A servo that drives a gantry belt has to hang from the underside of a 10 mm floor plate; that underside lies 4.5 mm below the servo's axis, and the plate has an opening 66 wide centred on that axis. The servo has a 60 mm square flange with a 50 mm pilot and four M5 screws on a 70 mm circle; two M5 screws come down through the floor plate 42 and 65 mm from the axis, on the side toward which the belt pulls. The belt runs 11.5 mm beyond the bracket's far face, and its two strands together pull with up to 400 N; the bracket works indoors, and 25 are needed a year.

The axis is 4.5 mm above the floor plate's underside, so a 60 mm flange must stand up through the opening while its fixing stays below. That gives the shape: a 60 mm square round the servo, with an ear to one side whose top edge is 4.5 under the axis and bears on the floor plate.

It is milled from 6061, 10 thick, from the servo's side, so the pilot bore of 50 and the four M5 threads share one set-up. The ear's edge is then tapped M5, 15 deep, at 42 and 65.

The belt pulls 16.5 mm from the plate's mid-plane: 400 × 16.5 = 6.6 N m of twist. The two screws stand 23 apart and take it as 287 N each, sideways. At 60 wide the plate clears the opening by 3 mm a side. The inner corner where the ear meets the square has to end within those 3: a radius of 3.5 would start 0.5 under the floor plate and stand 0.04 proud at the opening's edge, which would keep the ear from lying flat. So the outline's corners are milled to a radius of 2.5, and the inner one ends 0.5 short of that edge. It is anodised.

The model, in CadQuery:

```python
"""X motor plate."""

import cadquery as cq

CAB_BOTTOM = 100
BASE_T = 10
BASE_Z = CAB_BOTTOM
SEAT_DEPTH = 1.5
X_BLOCK_TOP = 28
X_RAIL_Z = BASE_Z - SEAT_DEPTH
BELT_BACK = 34
SERVO_W = 60
SERVO_PILOT = 50
SERVO_PCD = 70
X_PLATE_T = 10
X_EAR_SCREWS = (-65, -42)
BEAM_Z = X_RAIL_Z + X_BLOCK_TOP
CLAMP_SIZE = (60, 34, 15)
X_BELT_Z = BEAM_Z - CLAMP_SIZE[2] - BELT_BACK / 2
LEAD_IN = 0.5


def motor_plate(t, ear_end, ear_top):
    """A servo's plate about its axis, with an ear."""
    half = SERVO_W / 2
    return (
        cq.Workplane("XY")
        .polyline([
            (ear_end, -half),
            (half, -half),
            (half, half),
            (-half, half),
            (-half, ear_top),
            (ear_end, ear_top),
        ])
        .close()
        .extrude(t)
        .edges("|Z")
        .fillet(2.5)  # the inner corner ends short of the floor plate, which starts 3 from the square
        .faces(">Z")
        .workplane(origin=(0, 0, t))
        .cskHole(SERVO_PILOT, SERVO_PILOT + 2 * LEAD_IN, 90)
        .faces(">Z")
        .workplane(origin=(0, 0, t))
        .polarArray(SERVO_PCD / 2, 45, 360, 4)
        .hole(5)
    )


X_EAR_TOP = BASE_Z - BASE_T - X_BELT_Z

ear_holes = (
    cq.Workplane("XZ", origin=(0, X_EAR_TOP, 0))
    .pushPoints([(x, X_PLATE_T / 2) for x in X_EAR_SCREWS])
    .circle(5 / 2)
    .extrude(15)
)

result = motor_plate(X_PLATE_T, X_EAR_SCREWS[0] - 10, X_EAR_TOP).cut(ear_holes)
```
